An upright shaft carries the drive of a floor robot from its gearbox down to the wheels and up to the brushes. In heights above the floor, a bevel pinion has a blind bore of 2.47 mm from 20.3 to 26.5, a gear bored 2.47 mm sits from 47.3 to 53.9, and a belt wheel bored 1.97 mm from 57.0 to 64.2; the last two are pressed on from above once the shaft is in place, and each must stop at its height unaided. The pinion's bore widens at its top, and the other two at their foot, with a 45° lead-in of 0.3 mm. Greased plastic bearings of 3.15 mm lie at 26.6 to 42.5 and 43.0 to 47.0, and one of 2.65 mm at 54.2 to 56.6. The middle gear feeds in up to 0.1 N m at stall, of which the belt wheel takes about a tenth; 200,000 are needed a year.

Everything above the journal goes on from the top, so the shaft has to get thinner upward: 3 mm in the long bearings, 2.5 mm under the middle gear, 2 mm under the belt wheel. The gear then passes the belt wheel's knurl untouched and comes down on the step at 47.44, and the belt wheel on the one at 57.14. The lower end is 2.5 mm too, with a shoulder at 26.36 for the pinion.

Steps level with the gears' ends, at 26.5, 47.3 and 57.0, would not stop them at their heights. The gear's lead-in is 2.47 + 0.6 = 3.07 mm wide at its mouth, while the step, with its 0.1 mm chamfer, is flat only out to 2.8 mm, so the gear would go (3.07 - 2.8)/2 = 0.135 mm too far. So would the belt wheel, and the pinion would go 0.1 mm too far, until the shaft's end meets the floor of its bore. Each step therefore lies 0.14 mm inside its bore, where the lead-in rests on the chamfer with the gear at its height.

The shaft starts at 20.4, just clear of the floor of the pinion's bore, and is 43.8 mm long. As nothing is thicker than 3 mm, it can be formed from 3 mm steel wire by reducing the ends, with no cutting.

The pinion's seat is the weakest place that takes nearly the whole torque: 16 x 100/(π x 2.5³) = 33 MPa, which is low for steel. The joints matter more, so all three seats need a fine straight knurl that adds 0.05 mm to their diameter. The program draws them plain, so the drawing must call for the knurls: inside the three bores only, as the shaft runs in a bearing from 54.2 to 56.6.

CAD program (build123d, mm):

```python
"""Turret shaft, with z = 0 on the floor. Its knurls are not drawn."""

from build123d import *

POINT = 0.2  # chamfer of pins and shafts
WHEEL_D = 33
AXLE_Z = WHEEL_D / 2
SHAFT_D, SHAFT_Z, SEAT_D, TIP_D = 3, 20.4, 2.5, 2  # journal, lower end, the gears' seats and the belt wheel's
PINION_SPAN = (4.9, 9.1)
SHROUD = 0.9
PINION_TOP = AXLE_Z + PINION_SPAN[1] + SHROUD
SPLIT_Z = 47.3  # the motor's axis
GEAR_Z = SPLIT_Z
BELT_Z = 59.1
PULLEY_W = 4.2
PULLEY_Z, PULLEY_TOP = BELT_Z - PULLEY_W / 2, BELT_Z + PULLEY_W / 2
BELT_WHEEL_TOP = PULLEY_TOP + 3
STEP_IN = 0.14  # each step lies so far inside its gear's bore, where the lead-in of 0.3 rests on the step's chamfer
CENTRE = [(0, 0)]


def outline(corners, plane=Plane.XY):
    """A closed sketch; a corner with a third number is rounded to that radius."""
    with BuildSketch() as sketch:
        Polygon(*[corner[:2] for corner in corners], align=None)
        for u, v, radius in (corner for corner in corners if len(corner) == 3):
            fillet(sketch.vertices().sort_by_distance((u, v, 0))[0], radius)
    return plane * sketch.sketch


def turned(profile, spots=CENTRE, mode=Mode.ADD):
    """Revolves a profile of (radius, z) about an upright axis at each spot."""
    solid = revolve(outline(profile, Plane.XZ), Axis.Z, mode=Mode.PRIVATE)
    with Locations(*spots):
        add(solid, mode=mode)


def shaft_profile(start, *steps):
    """(radius, z) round a shaft whose steps are each a diameter and the z at which it ends; a step that a hub is pressed over begins with a lead-in."""
    corners, z0 = [(0, start)], start
    for before, (d, z1), after in zip((0, *[d for d, z in steps]), steps, (*[d for d, z in steps[1:]], 0)):
        first, last = (POINT if not other else POINT / 2 for other in (before, after))
        corners += [(d / 2 - first, z0), (d / 2, z0 + first)] if before < d else [(d / 2, z0)]
        corners += [(d / 2, z1 - last), (d / 2 - last, z1)] if after < d else [(d / 2, z1)]
        z0 = z1
    return corners + [(0, z0)]


SHAFT_STEPS = (SHAFT_Z, (SEAT_D, PINION_TOP - STEP_IN), (SHAFT_D, GEAR_Z + STEP_IN), (SEAT_D, PULLEY_Z + STEP_IN), (TIP_D, BELT_WHEEL_TOP))

with BuildPart() as shaft:
    turned(shaft_profile(*SHAFT_STEPS))

result = shaft.part
```
